A drone's landing gear is built from 20 mm aluminium tube, and eight T-joints hold it together. I want each joint made of two identical pieces, closed round the tubes: 4,800 pieces a year.

Datum: where the tubes' axes meet. One tube runs through along x. The other leaves along +y, its end 10.5 mm from the datum. M4 bolts pass through the joint and both tubes along z, at y = 0 and y = 24; the tubes are drilled 4.2 mm. At some joints a flat bracket lies across both bolts, under the nuts. On the skid, a rubber sleeve begins 16 mm from the datum along x.

A 2 g landing sends up to 170 N up a leg. At the upper joints the bracket pulls with up to 150 N. There will be mud, sun and fertiliser.

At 4,800 a year one injection mould is plainly right, and glass-filled nylon 6 gives stiffness under the bolts. The half is symmetrical about the branch, so two from one cavity close face to face.

The wall round the tubes is 3 mm. Each half stops 0.5 mm short of the tubes' middle plane, so a 1 mm gap remains and the bolts squeeze the tubes, not plastic on plastic. The bolts also pin the tubes: 170 N on two 1 mm tube walls and a 4 mm bolt is 21 MPa of bearing pressure.

Along the through tube the piece is 28 mm long, so it ends 2 mm before the sleeve. The branch is held out to 36 mm, 12 mm past its bolt. Tapered bosses rise 13.5 mm, 0.5 above the round back, giving nuts or a bracket two level seats. The outside has 1.5° of draft, and the core forms both tube seats.

CAD program (FreeCAD, mm):

```python
"""Tee half. The through tube lies along x and the stem along y; two halves are bolted face to face."""

import math
import FreeCAD as App
import Part
from FreeCAD import Vector

CLEAR = {2.5: 2.7, 3: 3.4, 4: 4.5, 5: 5.5}
LEG_D = 20
TEE_WALL = 3
TEE_L = 28
TEE_STEM = 36
TEE_BOLT = 24
TEE_BOSS_D = 9
TEE_BOSS = 13.5
TEE_GAP = 0.5
DOWN = Vector(0, 0, -1)


def boss(d, length, point, along):
    return Part.makeCylinder(d / 2, length, Vector(*point), along)


def bore(d, depth, point, along=DOWN):
    return boss(d, depth, point, along)


def tee_tubes(d):
    through = boss(d, 2 * TEE_L, (-TEE_L, 0, 0), Vector(1, 0, 0))
    stem = boss(d, 2 * TEE_STEM, (0, 0, 0), Vector(0, 1, 0))
    return through.fuse(stem).removeSplitter()


def tee_room():
    return tee_tubes(LEG_D)


outside = LEG_D + 2 * TEE_WALL
half = tee_tubes(outside)
cones = [
    Part.makeCone(TEE_BOSS_D / 2 + 1, TEE_BOSS_D / 2, TEE_BOSS, Vector(0, y, 0))
    for y in (0, TEE_BOLT)
]
half = half.multiFuse(cones).removeSplitter()

# The wedge narrows along its y, which is then turned up to z
inset = outside * math.tan(math.radians(1.5))
block = Part.makeWedge(
    -TEE_L / 2, 0, -TEE_STEM, -TEE_STEM + inset, -TEE_L / 2 + inset,
    TEE_L / 2, outside, TEE_STEM, TEE_STEM - inset, TEE_L / 2 - inset,
)
block.rotate(Vector(0, 0, 0), Vector(1, 0, 0), 90)
block.translate(Vector(0, 0, TEE_GAP))
half = half.common(block).removeSplitter()

half = half.cut(tee_room()).removeSplitter()
for y in (0, TEE_BOLT):
    half = half.cut(bore(CLEAR[4], TEE_BOSS, (0, y, TEE_BOSS)))

result = half.removeSplitter()
Part.show(result)
```
